This part holds a 12-port patch panel off a wall. Datum: centre of the wall face; x along, to the right as seen from the wall side, y up, h out from the wall, in mm.
- Wall screws, 4 mm: (±118, 0); (-115.5, 31.5), entered from the -x end; (118.5, -30), entered from below.
- Panel plate: 254 × 59 × 1.5, back face at h 42.5. Edge notches 12 wide at x ±102, floors at y ±25.4. Slots 8 × 2.4 at x 0 and ±91.5, y ±21.
- Keep |x| < 112, |y| < 19 clear beyond h 5. Cables leave at both ends.
- Nothing beyond h 55.
- Loads at the plate: 30 N down; a 75 N outward pull, up to 36 N at each notch; 100 N inward during wiring.
- The plate goes on and comes off by hand, one end at a time, at 25 N a finger at most.
- Indoors, up to 60 °C, UL 94 V-0. 50,000 a year.

Fixing, support and catches can be one injection moulding, in ABS V0, with a slide from each end under the hooks and ears.

Six posts, 3.5 mm thick at the root, carry the plate. A 2.1 mm tongue on each enters a 2.4 mm slot, leaving 0.15 mm a side. The latch arms stand 0.2 mm off the notch floors, so the tongues touch first and the arms rest unbent until the posts give, which limits creep at 60 °C.

Each arm is free over 23 mm, and its hook laps the plate by 1.6 mm. Clearing it strains the root by about 1.5 × 2.65 × 1.6 / 23.25² = 1.2 % and takes about 15 N. The hooks' 35 degree ramps let the plate snap in.

The end posts drop 2 mm beyond the arms, so one end can be lifted first. An arched rib ties each pair of end posts together and leaves the cables a way out. Two slotted ears and two round eyes take the wall screws.

The model, in FreeCAD:

```python
"""Bracket. x and y are the brief's; z runs toward the wall, whose face lies at z = 47, so h = 47 - z."""

from math import cos, radians, sqrt, tan

import FreeCAD as App
import Part
from FreeCAD import Vector

DRAFT = 0.6
SIDES = (-1, 1)
LENGTH, WALL_Z = 254, 47
FRAME_W, FRAME_T, FRAME_R, RAIL_H = 46.4, 2.5, 2, 5.5
OPENING_L, OPENING_W = 238, 38
EYE_X, EYE_D, EYE_HOLE = 118, 11, 4.5
BAR_X, BAR_W, BAR_HOLE_Y, SMALL_HOLE = 92, 8.5, 9.5, 2.5
BRACE_X, BRACE_HOLE_Y, BRACE_ANGLE = 15, 10, 32.5
EAR_L, EAR_Y, EAR_ROOT_R = 18, 41, 1
EAR_T, EAR_RIM, EAR_SEAT_Y = 4.4, 2, 25.5
GUSSET_X, GUSSET_Y, GUSSET_Z, GUSSET_L, GUSSET_H = 107, 28, 44, 6, 10
SLOT_W, SLOT_ALONG, SLOT_ACROSS = 5.4, (-115.5, 31.5), (118.5, -30)
POST_Y, POST_T, POST_ENDS, POST_SLOPES = 22.8, 3.5, (80, 126), (10, 3)
POST_RELIEF = 2  # an end post falls away beyond its arm, so that the plate's far end can be lifted
TONGUE_XS, TONGUE_Y, TONGUE_L, TONGUE_T, TONGUE_LEAD, TONGUE_TAPER = (-91.5, 0, 91.5), 21, 7, 2.1, 1, 30
END_RIB_X, END_RIB_T, END_RIB_H, ARCH_W, CABLE_WAY = 125, 3, 10, 36, 20
ARM_X, ARM_W, ARM_Y, ARM_T, SHOULDER_R = 102, 11.5, 28.5, 2.9, 5
ARM_ROOT_Z, ARM_WEB = 26, 2
RAIL_Z = WALL_Z - RAIL_H
HOOK_LAP, HOOK_LAND, HOOK_ANGLE, HOOK_PLAY, ARM_TIP_Z, ARM_LEAD = 1.6, 0.4, 35, 0.25, -1, 1.4
PLATE_T = 1.5
PLATE_Z = 3
NOTCH_Y = 25.4
PLATE_BACK, HOOK_Z = PLATE_Z + PLATE_T, PLATE_Z - HOOK_PLAY


def mirrored(half):
    return half + [(-x, *rest) for x, *rest in half[::-1]]


TONGUE_PLACES = [(x, side * TONGUE_Y) for side in SIDES for x in TONGUE_XS]


def ease(depth):
    """How much wider a drafted pocket is at its mouth than at its floor."""
    return 2 * depth * tan(radians(DRAFT))


def prism(points, run):
    """A straight prism over a polygon."""
    return Part.Face(Part.makePolygon(points + points[:1])).extrude(run)


def drafted(points, run):
    """A prism over a convex polygon that narrows by the draft along its run."""
    base = Part.makePolygon(points + points[:1])
    tip = base.makeOffset2D(-ease(run.Length) / 2, 2).translated(run)
    return Part.makeLoft([base, tip], True, True)


def drafted_block(x, y, length, width, z, height):
    """A drafted block with the low corner of its wide end at x, y, z; a negative height runs down."""
    points = [
        Vector(x, y, z),
        Vector(x + length, y, z),
        Vector(x + length, y + width, z),
        Vector(x, y + width, z),
    ]
    return drafted(points, Vector(0, 0, height))


def side_prism(points):
    """A prism over an outline in x and z, from the middle of the bracket to the arms' outer face."""
    return prism([Vector(x, 0, z) for x, z in points], Vector(0, ARM_Y, 0))


def nearest_edges(shape, *points):
    """For each point, the edge whose middle lies nearest."""
    return [min(shape.Edges, key=lambda edge: edge.CenterOfMass.distanceToPoint(point)) for point in points]


def both_sides(part):
    """The part together with its mirror image across the plane y = 0."""
    return part.fuse(part.mirror(Vector(0, 0, 0), Vector(0, 1, 0)))


def both_ends(part):
    """The part together with its copy turned half round."""
    return part.fuse(part.rotated(Vector(0, 0, 0), Vector(0, 0, 1), 180))


def arm_blank():
    """The drafted bar from which a latch arm is shaped."""
    inner_y = POST_Y - POST_T / 2
    return drafted_block(ARM_X - ARM_W / 2, inner_y, ARM_W, ARM_Y - inner_y, WALL_Z, ARM_TIP_Z - WALL_Z)


def arm_gap():
    """The room behind a latch arm and the hollow of its root, both open toward the bracket's end"""
    low_y, high_y = POST_Y - POST_T * 0.6, ARM_Y - ARM_T

    def pocket(web, low_z, high_z):
        depth = LENGTH / 2 - ARM_X + ARM_W - web
        mouth_x, margin = LENGTH / 2 + ARM_W / 2, ease(depth) / 2
        mouth = [
            Vector(mouth_x, low_y - margin, low_z - margin),
            Vector(mouth_x, high_y + margin, low_z - margin),
            Vector(mouth_x, high_y + margin, high_z + margin),
            Vector(mouth_x, low_y - margin, high_z + margin),
        ]
        return drafted(mouth, Vector(-depth, 0, 0))

    return pocket(0, HOOK_Z, ARM_ROOT_Z).fuse(pocket(ARM_WEB, ARM_ROOT_Z + ARM_WEB, RAIL_Z))


def end_post():
    """The sloping post inside a latch arm."""
    root_z = WALL_Z - EAR_T
    drop = root_z - PLATE_BACK
    inner_x, outer_x = POST_ENDS
    inner_run, outer_run = [drop * tan(radians(slope)) for slope in POST_SLOPES]
    slab_ends = (inner_x - 1, outer_x + 1)
    slab = drafted(
        [Vector(x, POST_Y - POST_T, root_z) for x in slab_ends]
        + [Vector(x, POST_Y - ease(x - ARM_X) / 2, root_z) for x in slab_ends[::-1]],
        Vector(0, 0, -drop),
    )
    side = side_prism([
        (inner_x, root_z),
        (outer_x, root_z),
        (outer_x - outer_run, PLATE_BACK),
        (inner_x + inner_run, PLATE_BACK),
    ])
    relief = side_prism([(ARM_X, PLATE_BACK), (outer_x, PLATE_BACK), (outer_x, PLATE_BACK + POST_RELIEF)])
    return slab.common(side).cut(relief)


def leg():
    """A latch arm with its hook, and the end post inside it."""
    tip_y, land_z = NOTCH_Y - HOOK_LAP, HOOK_Z - HOOK_LAND
    ramp = [(NOTCH_Y + ARM_LEAD, ARM_TIP_Z), (NOTCH_Y, land_z - HOOK_LAP / tan(radians(HOOK_ANGLE))), (tip_y, land_z)]
    below_hook = prism(
        [Vector(0, y, z) for y, z in [(0, ARM_TIP_Z), *ramp, (tip_y, PLATE_Z), (0, PLATE_Z)]],
        Vector(LENGTH / 2, 0, 0),
    )
    arm = arm_blank()
    arm = arm.makeFillet(SHOULDER_R, nearest_edges(arm, Vector(ARM_X, ARM_Y, WALL_Z)))
    middle_y = (POST_Y - POST_T / 2 + ARM_Y) / 2
    tip_ends = [Vector(ARM_X + side * ARM_W / 2, middle_y, ARM_TIP_Z) for side in SIDES]
    arm = arm.makeChamfer(ARM_LEAD, nearest_edges(arm, *tip_ends))
    return arm.cut(arm_gap()).cut(below_hook).fuse(end_post())


def gusset():
    """Carries a leg's bending into the ear beside it"""
    toe_x, foot_z = -GUSSET_X - GUSSET_L, GUSSET_Z - GUSSET_H
    slope = side_prism([(-GUSSET_X, foot_z), (toe_x, foot_z), (toe_x, RAIL_Z)])
    return drafted_block(toe_x, POST_Y, GUSSET_L, GUSSET_Y - POST_Y, GUSSET_Z, -GUSSET_H).cut(slope)


def corner_arcs(path, z, inset):
    """Start, middle and end of the arc at each inner point of a right-angled path."""
    points = [Vector(x, y, z) for x, y in path]
    arcs = []
    for before, corner, after in zip(points, points[1:], points[2:]):
        back, ahead = (before - corner).normalize(), (after - corner).normalize()
        convex = ahead.cross(back).z > 0
        centre = corner + (back + ahead) * (FRAME_R if convex else EAR_ROOT_R)
        radius = FRAME_R - inset if convex else EAR_ROOT_R + inset
        arcs.append((
            centre - ahead * radius,
            centre - (back + ahead) * (radius / sqrt(2)),
            centre - back * radius,
        ))
    return arcs


def outline(z, inset):
    """The outline of frame and slotted ears at height z, drawn in by inset all round."""
    end_x, side_y, ear_x = LENGTH / 2, FRAME_W / 2, LENGTH / 2 - EAR_L
    (along_x, along_y), (across_x, across_y) = SLOT_ALONG, SLOT_ACROSS
    low_y, high_y = along_y - SLOT_W / 2, along_y + SLOT_W / 2
    left_x, right_x = across_x - SLOT_W / 2, across_x + SLOT_W / 2
    there = [
        (along_x, low_y),
        (-end_x, low_y),
        (-end_x, -side_y),
        (ear_x, -side_y),
        (ear_x, -EAR_Y),
        (left_x, -EAR_Y),
        (left_x, across_y),
    ]
    back = [
        (right_x, across_y),
        (right_x, -EAR_Y),
        (end_x, -EAR_Y),
        (end_x, side_y),
        (-ear_x, side_y),
        (-ear_x, EAR_Y),
        (-end_x, EAR_Y),
        (-end_x, high_y),
        (along_x, high_y),
    ]
    along, across = Vector(along_x, along_y, z), Vector(across_x, across_y, z)
    radius = SLOT_W / 2 + inset
    dx, dy = Vector(radius, 0, 0), Vector(0, radius, 0)
    arcs = (
        corner_arcs(there, z, inset)
        + [(across - dx, across + dy, across + dx)]
        + corner_arcs(back, z, inset)
        + [(along + dy, along + dx, along - dy)]
    )
    edges = []
    for arc, following in zip(arcs, arcs[1:] + arcs[:1]):
        edges.append(Part.Arc(*arc).toShape())
        edges.append(Part.LineSegment(arc[2], following[0]).toShape())
    return Part.Wire(edges)


def tongue_outline(x, y, z, width):
    """A slot-shaped outline along x; its end centres stay put whatever its width."""
    reach = Vector((TONGUE_L - TONGUE_T) / 2, 0, 0)
    left, right = Vector(x, y, z) - reach, Vector(x, y, z) + reach
    dx, dy = Vector(width / 2, 0, 0), Vector(0, width / 2, 0)
    return Part.Wire([
        Part.LineSegment(left - dy, right - dy).toShape(),
        Part.Arc(right - dy, right + dx, right + dy).toShape(),
        Part.LineSegment(right + dy, left + dy).toShape(),
        Part.Arc(left + dy, left - dx, left - dy).toShape(),
    ])


rise = tan(radians(BRACE_ANGLE))
waist_y, near, far = BAR_W / 2 / cos(radians(BRACE_ANGLE)), BRACE_X - BAR_W / 2, BRACE_X + BAR_W / 2
brace = prism(
    [
        Vector(x, y, WALL_Z)
        for x, y in [
            (0, 0),
            (waist_y / rise, 0),
            (far, far * rise - waist_y),
            (far, FRAME_W),
            (near, FRAME_W),
            (near, near * rise + waist_y),
            (0, waist_y),
        ]
    ],
    Vector(0, 0, -FRAME_T),
)
brace = brace.makeFillet(
    FRAME_R, nearest_edges(brace, Vector(far, far * rise - waist_y, WALL_Z - FRAME_T / 2))
)
brace = both_ends(both_sides(brace))
corner, gap, stay = leg(), arm_gap(), gusset()

# frame, with slotted ears at opposite corners and a rail along each side
rim = outline(WALL_Z, 0)
foot = outline(RAIL_Z, ease(RAIL_H) / 2)
bracket = Part.makeLoft([rim, foot], True, True)
ear_seat = Part.makeBox(EAR_L, EAR_Y, RAIL_H - EAR_T, Vector(-LENGTH / 2 - EAR_RIM, EAR_SEAT_Y, RAIL_Z))
bracket = bracket.cut(both_ends(ear_seat))
channel_w = OPENING_W + ease(RAIL_H - FRAME_T)
bracket = bracket.cut(
    drafted_block(-LENGTH, -channel_w / 2, 2 * LENGTH, channel_w, RAIL_Z, RAIL_H - FRAME_T)
)

# openings between eyes, crossbars and X brace
floor_z = WALL_Z - FRAME_T
bar = Part.makeBox(BAR_W, FRAME_W, FRAME_T, Vector(BAR_X - BAR_W / 2, -FRAME_W / 2, floor_z))
eye = Part.makeCylinder(EYE_D / 2, FRAME_T, Vector(EYE_X, 0, floor_z))
openings = (
    Part.makeBox(OPENING_L, OPENING_W, FRAME_T, Vector(-OPENING_L / 2, -OPENING_W / 2, floor_z))
    .cut(brace)
    .cut(both_ends(bar))
    .cut(both_ends(eye))
)
bracket = bracket.cut(openings)
bracket = bracket.cut(both_ends(Part.makeCylinder(EYE_HOLE / 2, FRAME_T, Vector(EYE_X, 0, floor_z))))
for x, y in ((BAR_X, BAR_HOLE_Y), (BRACE_X, BRACE_HOLE_Y)):
    hole = Part.makeCylinder(SMALL_HOLE / 2, FRAME_T, Vector(x, y, floor_z))
    bracket = bracket.cut(both_ends(both_sides(hole)))

# middle posts and the four legs; the hollow of a leg runs on under its ear
middle_post = drafted_block(-far, POST_Y - POST_T, 2 * far, POST_T, RAIL_Z, PLATE_BACK - RAIL_Z)
bracket = (
    bracket.fuse(both_sides(middle_post))
    .fuse(both_ends(stay))
    .cut(both_ends(gap.mirror(Vector(0, 0, 0), Vector(0, 1, 0))))
    .fuse(both_ends(both_sides(corner)))
)

# an arched rib under each end bar ties the end posts together and lets the cables pass
rib_w = 2 * POST_Y - POST_T
end_rib = drafted_block(
    END_RIB_X - END_RIB_T / 2, -rib_w / 2, END_RIB_T, rib_w, WALL_Z - FRAME_T, FRAME_T - END_RIB_H
)
bracket = bracket.fuse(both_ends(end_rib))
arch = mirrored([(ARCH_W / 2, WALL_Z - END_RIB_H), (CABLE_WAY / 2, RAIL_Z)])
bracket = bracket.cut(prism([Vector(-LENGTH / 2, y, z) for y, z in arch], Vector(LENGTH, 0, 0)))

# a tongue on each post enters the plate and takes the weight of panel and cords off the latch arms
tip_w = TONGUE_T - 2 * TONGUE_LEAD * tan(radians(TONGUE_TAPER))
for x, y in TONGUE_PLACES:
    shank = Part.Face(tongue_outline(x, y, PLATE_BACK, TONGUE_T)).extrude(Vector(0, 0, -PLATE_T))
    lead = Part.makeLoft(
        [tongue_outline(x, y, PLATE_Z, TONGUE_T), tongue_outline(x, y, PLATE_Z - TONGUE_LEAD, tip_w)],
        True,
        True,
    )
    bracket = bracket.fuse(shank.fuse(lead))

result = bracket.removeSplitter()
Part.show(result)
```
